- Closes the open side of a ball feeder and carries its motor and outer bearings. Indoors, dusty; 2,000 a year.
- Datum: riser axis x = 0, floor y = 0, middle of the ball way z = 0.
- 40 mm balls in a 43 mm way: down at x = 169, round a rotor at (176, 172) on a 46 mm orbit, out along y = 126, up at x = 0 with a 75 mm bend. The frame forms the half below z = 0. The rotor is 8 thick.
- Feed lip: a 0.3 mm spring steel leaf, screwed to the frame, is the drop channel's outer wall from y = 280 down to 248. It hangs at x = 192.9, from z = −4 to 8, and must be free to swing toward +x for a late ball.
- Frame bosses, 5.9 mm: (238, 240), (−11, 134), (45, 285), (50, 170), ending at z = 0.
- Bushes 12 × 6 from z = 22 at (176, 172) and (110, 233.2).
- Gearmotor face at z = 22, centre (69.5, 204.8), 12 mm nose, M3 at ±15.5 in x, 0.5 N·m.
- 6 mm switch at (86, 233.2); leaf pawl screwed at (137, 126), z = 28.5.
- Gears turn beyond z = 31.
- Jammed balls, pushed with up to 43 N, must come out at (169, 268) and (79, 126) without tools.

The cover has to be half a ball way, a bearing plate and a motor mount at once, so one moulding keeps those positions true to each other. Clear polycarbonate shows where a ball sits and is tough enough for jams.

A 2.5 mm plate lies at z = 22, and walls 2.3 mm thick at the root run down from it to meet the frame's at z = 0. A stripper rib stops at z = 6, which leaves 2 mm beside the rotor. The bush seats are moulded to 11.95 mm for a light press.

Two of the four screw wells end in rings that fit over the frame's bosses. One is round and one slotted toward it, so the bearings line up without the plate being over-located. The motor's reaction is only 0.5/0.031 = 16 N a screw.

The door windows measure 42 × 46 mm, just enough for a 40 mm ball. Brass inserts beside them take thumb screws that will be undone often.

CAD program (CadQuery, mm):

```python
"""Feed cover."""

import math
import cadquery as cq

WALL, DRAFT, SHOW_DRAFT, SHUT_DRAFT, RIB = 2.5, 0.6, 1, 3, 1.8
BORE = 43
CLEAR = 3.3
BOSS_D = 5.9
WELL_D = 6.4
WELL_FLOOR = 2
HARD_PILOT = 2.5
INSERT_D, INSERT_L, INSERT_BOSS_D = 4, 4, 8  # M3 brass insert
SOCKET_PLAY, SOCKET_DEPTH = 0.2, 2.5  # of the rings that locate one moulding on another's bosses
SENSOR_D = 6
GRIP = 0.05
BOND = 0.2
CAB_X1 = 253
NECK_X = 169
STIRRER_X = 110
WEB_Z, CHANNEL_WALL, STRIPPER_Z = 22, 2.3, 6
ROTOR_AT = (176, 172)
ROTOR_R = 64
BALL_ORBIT = 46
EXIT_Y, BEND_R = ROTOR_AT[1] - BALL_ORBIT, 75
FEED_MODULE = 1.5
MAIN_TEETH = 72
TRANSFER_TEETH = 48
PINION_TEETH = 18
TRANSFER_AT = (STIRRER_X, ROTOR_AT[1] + math.sqrt((FEED_MODULE * (MAIN_TEETH + TRANSFER_TEETH) / 2) ** 2 - (ROTOR_AT[0] - STIRRER_X) ** 2))
MOTOR_WAY, MOTOR_REACH = 215, FEED_MODULE * (TRANSFER_TEETH + PINION_TEETH) / 2
FEED_MOTOR_AT = (TRANSFER_AT[0] + MOTOR_REACH * math.cos(math.radians(MOTOR_WAY)), TRANSFER_AT[1] + MOTOR_REACH * math.sin(math.radians(MOTOR_WAY)))
BUSH_D = 12
BUSH_L = 6
GEARMOTOR_HOLES = [(-15.5, 0), (15.5, 0)]
INDEX_R = 24
INDEX_AT = (TRANSFER_AT[0] - INDEX_R, TRANSFER_AT[1])
FEED_COVER = [(-28, 312, 3), (-28, 99, 25), (248, 99, 72), (248, 252, 15), (206, 271, 8), (206, 312, 3)]
FEED_SCREWS = [(238, 240), (-11, 134), (45, 285), (50, 170)]
RAMP_ANGLE, RAMP_TOP, DROP_WALL_END = 20, 262, 280
DOORS = [(NECK_X, 268, 0), (79, EXIT_Y, -90)]
DOOR_W = 42
DOOR_L = 46
DOOR_R = 12
DOOR_EAR = (-30, 0)
PAWL_AT = (137, EXIT_Y)
PAWL_Z = 28.5
PAWL_L = 24
LEAF_W = 8


def polar(radius, angle, centre=(0, 0)):
    return (centre[0] + radius * math.cos(math.radians(angle)), centre[1] + radius * math.sin(math.radians(angle)))


def lean(depth, draft=DRAFT):
    """How far a drafted wall moves over a depth."""
    return abs(depth) * math.tan(math.radians(draft))


def outline(corners, z):
    """A polygon with rounded corners, drawn at height z."""
    points = [cq.Vector(x, y, 0) for x, y, _ in corners]
    sketch = cq.Workplane("XY", origin=(0, 0, z))
    for k, point in enumerate(points):
        radius = corners[k][2]
        u = (point - points[k - 1]).normalized()
        v = (points[(k + 1) % len(points)] - point).normalized()
        half = u.getAngle(v) / 2
        reach = radius * math.tan(half)
        start, end = point - u * reach, point + v * reach
        sketch = sketch.lineTo(start.x, start.y) if k else sketch.moveTo(start.x, start.y)
        if radius:
            middle = point + (v - u).normalized() * (radius * (1 / math.cos(half) - 1))
            sketch = sketch.threePointArc((middle.x, middle.y), (end.x, end.y))
    return sketch.close()


def rect(x0, x1, y0, y1, z):
    return outline([(x0, y0, 0), (x1, y0, 0), (x1, y1, 0), (x0, y1, 0)], z)


def discs(d, points, z0, z1, draft=DRAFT):
    """Round prisms from z0 to z1, narrowing by the draft."""
    return cq.Workplane("XY", origin=(0, 0, z0)).pushPoints(points).circle(d / 2).extrude(z1 - z0, taper=draft)


def window(width, height, radius):
    """A rounded opening through the web, about the origin."""
    return (
        cq.Workplane("XY", origin=(0, 0, WEB_Z))
        .rect(width, height)
        .extrude(WALL)
        .edges("|Z")
        .fillet(radius)
    )


def chamber(grow, top, z):
    """The outer line of the channel: riser, bend, exit, rotor chamber and the ramp that leads into it."""
    half = BORE / 2 + grow
    radius = BALL_ORBIT + half
    foot = polar(radius, RAMP_ANGLE, ROTOR_AT)
    corner_x = ROTOR_AT[0] + radius * math.tan(math.radians(90 + RAMP_ANGLE) / 2)
    return outline([
        (-half, top, 0),
        (-half, EXIT_Y - half, BEND_R + half),
        (corner_x, EXIT_Y - half, radius),
        (foot[0] - lean(top - foot[1], RAMP_ANGLE), top, 0),
    ], z)


def island(grow, top, z):
    """The area between riser, exit and drop channel."""
    half = BORE / 2 + grow
    return outline([
        (half, top, 0),
        (half, EXIT_Y + half, BEND_R - half),
        (NECK_X - half, EXIT_Y + half, 0),
        (NECK_X - half, top, 0),
    ], z)


FEED_MOTOR_SCREWS = [(FEED_MOTOR_AT[0] + x, FEED_MOTOR_AT[1] + y) for x, y in GEARMOTOR_HOLES]
DOOR_SCREWS = [polar(DOOR_EAR[0], turn, (x, y)) for x, y, turn in DOORS]

face = WEB_Z + WALL
root = WEB_Z + 0.5
top = FEED_COVER[0][1] - 0.5
cover = outline(FEED_COVER, WEB_Z).extrude(WALL, taper=SHOW_DRAFT)

# Channel walls
outer_wall = (
    chamber(CHANNEL_WALL, top, root).extrude(-root, taper=DRAFT)
    .cut(chamber(0, top + 5, root).extrude(-root, taper=-DRAFT))
    .cut(rect(NECK_X, CAB_X1, RAMP_TOP - 0.5, top + 5, root).extrude(-root, taper=-DRAFT))  # the feed lip is the wall below its end
)
chamber_d = 2 * BALL_ORBIT + BORE
inner_wall = (
    island(0, top, root).extrude(-root, taper=DRAFT)
    .cut(discs(chamber_d, [ROTOR_AT], root, 0, -DRAFT))
    .cut(
        island(CHANNEL_WALL, top + 5, root).extrude(-root, taper=-DRAFT)
        .cut(discs(chamber_d + 2 * CHANNEL_WALL, [ROTOR_AT], root, 0))
    )
)
neck_side = NECK_X + BORE / 2
drop_wall = rect(neck_side, neck_side + CHANNEL_WALL, DROP_WALL_END, top, root).extrude(-root, taper=DRAFT)
cover = cover.union(outer_wall).union(inner_wall).union(drop_wall)

# Stripper rib and two bush seats
stripper = rect(
    ROTOR_AT[0] - ROTOR_R + 0.5, ROTOR_AT[0],
    EXIT_Y + BORE / 2 + 0.1, EXIT_Y + BORE / 2 + CHANNEL_WALL - 0.1, root,
).extrude(STRIPPER_Z - root, taper=DRAFT)
shafts = [ROTOR_AT, TRANSFER_AT]
cover = (
    cover.union(stripper)
    .union(discs(BUSH_D + 2 * WALL, shafts, root, WEB_Z + BUSH_L))
    .cut(discs(BUSH_D - GRIP, shafts, WEB_Z, WEB_Z + BUSH_L, 0))
)

# Cups that bring a screw's head down to the piece that it holds
well_bore = WELL_D + 2 * lean(face)
cover = (
    cover.union(discs(well_bore + 2 * RIB, FEED_SCREWS, root, 0))
    .cut(discs(well_bore, FEED_SCREWS, face, WELL_FLOOR))
    .cut(discs(CLEAR, FEED_SCREWS, WELL_FLOOR, 0, 0))
)

# Rings on the ends of two wells take the bosses of the other moulding: one round, one slotted toward it
socket_bore = BOSS_D + SOCKET_PLAY + 2 * lean(SOCKET_DEPTH, SHUT_DRAFT)
(ax, ay), (bx, by) = FEED_SCREWS[:2]
socket_slot = (
    cq.Workplane("XY", origin=(bx, by, -SOCKET_DEPTH))
    .slot2D(0.6 + socket_bore, socket_bore, math.degrees(math.atan2(by - ay, bx - ax)))
    .extrude(SOCKET_DEPTH, taper=SHUT_DRAFT)
)
cover = (
    cover.union(discs(WELL_D + 2 * RIB - 0.2, FEED_SCREWS[:2], 0, -SOCKET_DEPTH))
    .cut(discs(socket_bore, FEED_SCREWS[:1], -SOCKET_DEPTH, 0, SHUT_DRAFT))
    .cut(socket_slot)
)

# Bosses for brass inserts, which go in at the face
cover = (
    cover.union(discs(INSERT_BOSS_D + 2 * lean(face - 6 - WEB_Z), DOOR_SCREWS, root, face - 6))
    .cut(discs(3.6, DOOR_SCREWS, face, face - 6))
    .cut(discs(INSERT_D, DOOR_SCREWS, face, face - INSERT_L, 0))
)

# Door windows
for x, y, turn in DOORS:
    cover = cover.cut(window(DOOR_W, DOOR_L, DOOR_R).rotate((0, 0, 0), (0, 0, 1), turn).translate((x, y, 0)))

# Pawl post and index sensor
cover = (
    cover.union(discs(LEAF_W - 0.5, [PAWL_AT], face - 0.5, PAWL_Z))
    .cut(discs(HARD_PILOT, [PAWL_AT], PAWL_Z, WEB_Z))
    .union(discs(SENSOR_D + 4, [INDEX_AT], face - 0.5, WEB_Z + BUSH_L))
    .cut(discs(SENSOR_D + BOND, [INDEX_AT], WEB_Z, WEB_Z + BUSH_L, 0))
)

# Feed motor and pawl openings
cover = (
    cover.cut(discs(12.1, [FEED_MOTOR_AT], WEB_Z, face, 0))
    .cut(discs(CLEAR, FEED_MOTOR_SCREWS, WEB_Z, face, 0))
    .cut(window(PAWL_L, LEAF_W + 1, 1.5).translate((PAWL_AT[0] - PAWL_L / 2 - 6, PAWL_AT[1], 0)))
)

result = cover
```
